This is the shin of a prosthetic knee: it joins the knee joint to the pylon tube's clamp and houses a swing cylinder. Heights count from the clamp's lower mouth. The clamp enters from below with a 44.6 mm spigot, from 46 to 72 mm. At 98.5 mm the cylinder hangs between two inserts with 13.9 mm barrels; it leans back 16 degrees, swings forward by up to 19 and carries electronics on its rear.

The knee axis is at 262 mm, 18 mm behind the tube's axis. Two steel ears with flat outer faces 48.1 mm apart bring in the knee's load from 197 mm up. A kneecap 40.6 mm wide fills the front from 217 mm, and the thigh folds back by 140 degrees. A hand key must reach the cylinder from the front at 90 mm. Two M5 screws at the rear, at 53.5 and 65 mm, lock the clamp in. Each ear takes two screws with 6.94 mm shoulders: at 243.5 mm, 2.5 mm ahead of the tube's axis, and at 258 mm, 11.5 mm ahead. Behind the front wall stands the knee's front stop, its face 37.5 mm ahead of that axis; its 14 mm wide tongue reaches down to 199.5 mm. An M6 screw from the front holds it at 206 mm, and one more such shoulder screw from each side at 222.5 mm, 25 mm ahead. Loads are 1,230 N along the shin with 60 N m of bending, from -15 to 50 °C. We need 1,000 a year, light, and at most 75 mm wide.

The part is a long tapering shell with openings, so at a thousand a year I mould it in PPS-GF40, which is stiff and takes up little water. The outside has 1 degree of draft to front and rear. The inside widens upward, so one core draws out of the top.

Walls are mostly 4 to 5 mm. The rear is open from about 80 mm up, for the cylinder and the folding thigh. What remains is a U, weakest at its rear edges, across the key's slot and just under the ears: its modulus there is near 4,200 mm³, so 60 N m gives 14 MPa.

A moulded face is not true enough for bonding or pivots. I therefore mill the ears' seats to 48.2 mm apart, which leaves 0.05 mm of glue a side, and bore the socket to 44.8 mm. The insert holes get 24 mm spot faces. Holes of 7 mm for shoulder screws locate the ears and keep the bond from peeling. A 22 × 5 mm slot lets the key in.

The model, in FreeCAD:

```python
"""Carrier."""

import math
import FreeCAD as App
import Part
from FreeCAD import Vector

KNEE_Y, KNEE_Z = 18, 262
PIVOT_Z = 98.5  # lower cylinder pivot, on the tube's axis
CLEAR = {2: 2.2, 2.5: 2.7, 3: 3.4, 4: 4.5, 5: 5.5, 6: 6.6}
CARRIER_FOOT, CARRIER_TOP = 46, 267
CARRIER_SKIN = [(46, 26, 26, 26, 2), (60, 26.5, 26.7, 27.1, 2.35), (75, 26.8, 27.5, 28.5, 2.8), (98, 27.2, 28.8, 31, 3.3), (125, 27.5, 30.5, 33.8, 3.6),
                (150, 27.7, 32.3, 36.2, 3.8), (180, 27.9, 32.7, 39, 3.9), (210, 28, 33, 41.2, 3.9), (240, 28, 33.5, 42, 3.9), (270, 28, 34, 42.3, 3.9)]
CARRIER_ROOM = [(72.5, 22.25, 23.9, 24.4, 2.8), (98, 22.48, 25.3, 27.1, 3.25), (125, 22.72, 26.8, 29.9, 3.6), (150, 22.95, 28, 32.3, 3.8),
                (180, 23.22, 28.9, 35, 3.9), (210, 23.49, 29.3, 37.2, 4), (240, 23.76, 29.7, 38, 4.1), (290, 24.21, 30.5, 38.6, 4.1)]
CARRIER_EDGE = [(-8, CARRIER_TOP, 2), (-2.3, 254.9, 6.5), (5.5, 246.8, 7), (6, 222, 100), (12.5, 182, 100), (19.5, 156, 60), (21.3, 83.5, 10), (45, 69.5, 0)]  # the open rear, as (y, z, radius)
CARRIER_BROW = [(-50, 252, 0), (-33, CARRIER_TOP - 0.2, 8)]
FOOT_EDGE = 0.7  # chamfer round the carrier's foot
SOCKET_D, SOCKET_TOP = 44.8, CARRIER_ROOM[0][0]  # bored for the tube clamp's spigot
SOCKET_CORE = [(59, 22, 22, 22, 2.3), (SOCKET_TOP, 22.15, 22.15, 22.15, 2.7)]  # cores out the corners of its upper half, between four lands
LOCK_Z, LOCK_Y, LOCK_SPOT = (53.5, 65), 25.7, 10.5  # two screws at the rear clock the tube clamp and lock it in
WINDOW_HALF, WINDOW_FOOT, WINDOW_R = 21.5, 215, 6  # opening for the kneecap
SLOT_L, SLOT_W, SLOT_Z = 22, 5, 90  # lets a key reach the extension needle
SEAT_X, SEAT_FRONT, SEAT_FOOT, SEAT_R = 24.1, -20.5, 191, 5.2  # milled seats that the ears are bonded to
SPOT_X, SPOT_D = 27.5, 11  # spot faces of the ear screws
BOSS_X, BOSS_D = 26, 24  # spot faces of the pivot inserts
BUTTON_Z, BUTTON_Y, BUTTON_SPOT = 206, -40.3, 13
EAR_SCREWS = [(-29.5, -4), (-20.5, -18.5)]
SHOULDER_D = 7
STOP_FRONT = -55.5
TONGUE_HALF = 7
TONGUE_END = -62.5
STOP_SCREW = (-43, -39.5)
CAP_RIM = -(KNEE_Y + STOP_FRONT)
INSERT_D = 14
X, Y, Z = Vector(1, 0, 0), Vector(0, 1, 0), Vector(0, 0, 1)


def rounded(corners):
    """A wire through corners (point, radius)."""
    ends, arcs = [], []
    for k, (spot, radius) in enumerate(corners):
        back = (corners[k - 1][0] - spot).normalize()
        ahead = (corners[(k + 1) % len(corners)][0] - spot).normalize()
        half = back.getAngle(ahead) / 2
        reach = radius / math.tan(half)
        start, end = spot + back * reach, spot + ahead * reach
        ends.append((start, end))
        if radius:
            middle = spot + (back + ahead).normalize() * (radius / math.sin(half) - radius)
            arcs.append(Part.Arc(start, middle, end).toShape())
        else:
            arcs.append(None)
    edges = []
    for k, arc in enumerate(arcs):
        edges.append(Part.LineSegment(ends[k - 1][1], ends[k][0]).toShape())
        if arc:
            edges.append(arc)
    return Part.Wire(edges)


def front_view(y, half, z0, z1, radius):
    """A rounded rectangle at y, from z0 to z1."""
    return rounded([(Vector(x, y, z), radius) for x, z in ((-half, z0), (half, z0), (half, z1), (-half, z1))])


def spline(points, first, last):
    """A cubic spline through points, one unit of parameter apart, with the end derivatives first and last."""
    end = len(points) - 1
    pivots, sums = [2.0], [points[0] * 3 + first]
    for point in points[1:-1]:
        sums.append(point * 6 - sums[-1] * (1 / pivots[-1]))
        pivots.append(4 - 1 / pivots[-1])
    sums.append(points[-1] * 3 - last - sums[-1] * (1 / pivots[-1]))
    pivots.append(2 - 1 / pivots[-1])
    inner = [sums[-1] * (1 / pivots[-1])]
    for k in range(end - 1, -1, -1):
        inner = [(sums[k] - inner[0]) * (1 / pivots[k])] + inner
    poles = [points[0], points[0] + first * (1 / 3), *inner[1:-1], points[-1] - last * (1 / 3), points[-1]]
    curve = Part.BSplineCurve()
    curve.buildFromPolesMultsKnots(poles, [4] + [1] * (end - 1) + [4], [float(k) for k in range(end + 1)], False, 3)
    return curve.toShape()


def section(z, half, rear, front, n, slope):
    """The outline at z. n: 2 an ellipse, 4 nearly square. Both halves lean in from the middle by slope."""
    edges = []
    for high in (-front, rear):
        lean = min(slope * abs(high), 0.6 * half)
        fine = []
        for k in range(401):
            t = k * math.pi / 400
            rise = abs(math.sin(t)) ** (2 / n) if 0 < k < 400 else 0
            x = (half - lean * rise) * math.copysign(abs(math.cos(t)) ** (2 / n), math.cos(t))
            fine.append(Vector(x, high * rise, z))
        run = [0.0]
        for a, b in zip(fine, fine[1:]):
            run.append(run[-1] + (b - a).Length)
        points, i = [fine[0]], 0
        for k in range(1, 16):
            s = run[-1] * k / 16
            while run[i + 1] <= s:
                i += 1
            points.append(fine[i] + (fine[i + 1] - fine[i]) * ((s - run[i]) / (run[i + 1] - run[i])))
        points.append(fine[-1])
        ways = [Vector(-lean, way * high, 0).normalize() * (run[-1] / 16) for way in (1, -1)]
        edges.append(spline(points, *ways))
    return Part.Wire(edges)


def even(rows, count):
    """Rows at even steps, on curves that pass through the given ones and never overshoot them."""
    steps = [math.hypot(b[0] - a[0], max(abs(v - u) for u, v in zip(a[1:4], b[1:4]))) for a, b in zip(rows, rows[1:])]
    rates = [[(v - u) / h for u, v in zip(a, b)] for a, b, h in zip(rows, rows[1:], steps)]
    slopes = [rates[0], *([2 * p * q / (p + q) if p * q > 0 else 0 for p, q in zip(a, b)] for a, b in zip(rates, rates[1:])), rates[-1]]
    out = []
    for i in range(count):
        s, k = i * sum(steps) / (count - 1), 0
        while k < len(steps) - 1 and s > steps[k]:
            s, k = s - steps[k], k + 1
        t, h = s / steps[k], steps[k]
        out.append([(1 + 2 * t) * (1 - t) ** 2 * a + t * (1 - t) ** 2 * h * p + t * t * (3 - 2 * t) * b + t * t * (t - 1) * h * q
                    for a, b, p, q in zip(rows[k], rows[k + 1], slopes[k], slopes[k + 1])])
    return out


def sleeve(rows, draft):
    slope = math.tan(math.radians(draft))
    return Part.makeLoft([section(*row, slope) for row in even(rows, 12)], True, False, False, 8)


def carrier_skin():
    """The carrier's outside, solid, with its open rear and the kneecap's window."""
    corners = [*CARRIER_BROW, *CARRIER_EDGE, (CARRIER_EDGE[-1][0], 30, 0), (CARRIER_BROW[0][0], 30, 0)]
    side = rounded([(Vector(-40, y, z), radius) for y, z, radius in corners])
    skin = sleeve(CARRIER_SKIN, 1).common(Part.Face(side).extrude(X * 80))
    half, z0, z1 = WINDOW_HALF - 0.25, WINDOW_FOOT + 0.25, WINDOW_FOOT + 80 - 0.25
    grow = 30 * math.tan(math.radians(1))
    window = Part.makeLoft([front_view(-20, half, z0, z1, WINDOW_R),
                            front_view(-50, half + grow, z0 - grow, z1 + grow, WINDOW_R + grow)], True, True)
    return skin.cut(window)


def carrier_room():
    return sleeve(CARRIER_ROOM, 0).fuse(sleeve(SOCKET_CORE, 0))


def foot_chamfer():
    r = CARRIER_SKIN[0][1] - FOOT_EDGE
    corners = [Vector(r, 0, CARRIER_FOOT), Vector(r + 2, 0, CARRIER_FOOT), Vector(r + 2, 0, CARRIER_FOOT + 2)]
    return Part.Face(Part.makePolygon(corners + corners[:1])).revolve(Vector(0, 0, 0), Z, 360)


def key_slot():
    r = SLOT_W / 2
    x = SLOT_L / 2 - r
    low, high = SLOT_Z - r, SLOT_Z + r
    wire = Part.Wire([
        Part.LineSegment(Vector(-x, -15, low), Vector(x, -15, low)).toShape(),
        Part.Arc(Vector(x, -15, low), Vector(x + r, -15, SLOT_Z), Vector(x, -15, high)).toShape(),
        Part.LineSegment(Vector(x, -15, high), Vector(-x, -15, high)).toShape(),
        Part.Arc(Vector(-x, -15, high), Vector(-x - r, -15, SLOT_Z), Vector(-x, -15, low)).toShape(),
    ])
    return Part.Face(wire).extrude(Y * -20)


def drilled(at, way, d, depth):
    return Part.makeCylinder(d / 2, depth, at, way)


def on_shin(x, spot):
    """A place (y, z) near the knee axis, in the carrier's coordinates."""
    return Vector(x, KNEE_Y + spot[0], KNEE_Z + spot[1])


cuts = [carrier_room()]
cuts.append(drilled(Vector(0, 0, CARRIER_FOOT), Z, SOCKET_D, SOCKET_TOP - CARRIER_FOOT))  # plasma-treated before the clamp is bonded in
cuts.append(foot_chamfer())
for z in LOCK_Z:
    cuts.append(drilled(Vector(0, LOCK_Y, z), Y, LOCK_SPOT, 5))
    cuts.append(drilled(Vector(0, LOCK_Y, z), Y * -1, CLEAR[5], 5))
# seats of the ears, plasma-treated as well
cuts.append(Part.Face(front_view(SEAT_FRONT, SEAT_X, SEAT_FOOT, SEAT_FOOT + 100, SEAT_R)).extrude(Y * 40))
# seat of the front stop's tongue
cuts.append(Part.Face(front_view(-CAP_RIM, TONGUE_HALF + 0.5, KNEE_Z + TONGUE_END - 1, WINDOW_FOOT + 15, SEAT_R)).extrude(Y * 8))
cuts.append(key_slot())
cuts.append(drilled(Vector(0, BUTTON_Y, BUTTON_Z), Y * -1, BUTTON_SPOT, 5))
cuts.append(drilled(Vector(0, BUTTON_Y, BUTTON_Z), Y, CLEAR[6], 8))
for side in (-1, 1):
    cuts.append(drilled(Vector(side * BOSS_X, 0, PIVOT_Z), X * side, BOSS_D, 5))
    cuts.append(drilled(Vector(side * BOSS_X, 0, PIVOT_Z), X * -side, INSERT_D, 8))
    cuts.append(drilled(on_shin(side * 15, STOP_SCREW), X * side, SHOULDER_D, 15))
    for spot in EAR_SCREWS:
        cuts.append(drilled(on_shin(side * SPOT_X, spot), X * side, SPOT_D, 5))
        cuts.append(drilled(on_shin(side * SPOT_X, spot), X * -side, SHOULDER_D, 6))

carrier = carrier_skin()
for tool in cuts:
    carrier = carrier.cut(tool)

result = carrier.removeSplitter()
Part.show(result)
```
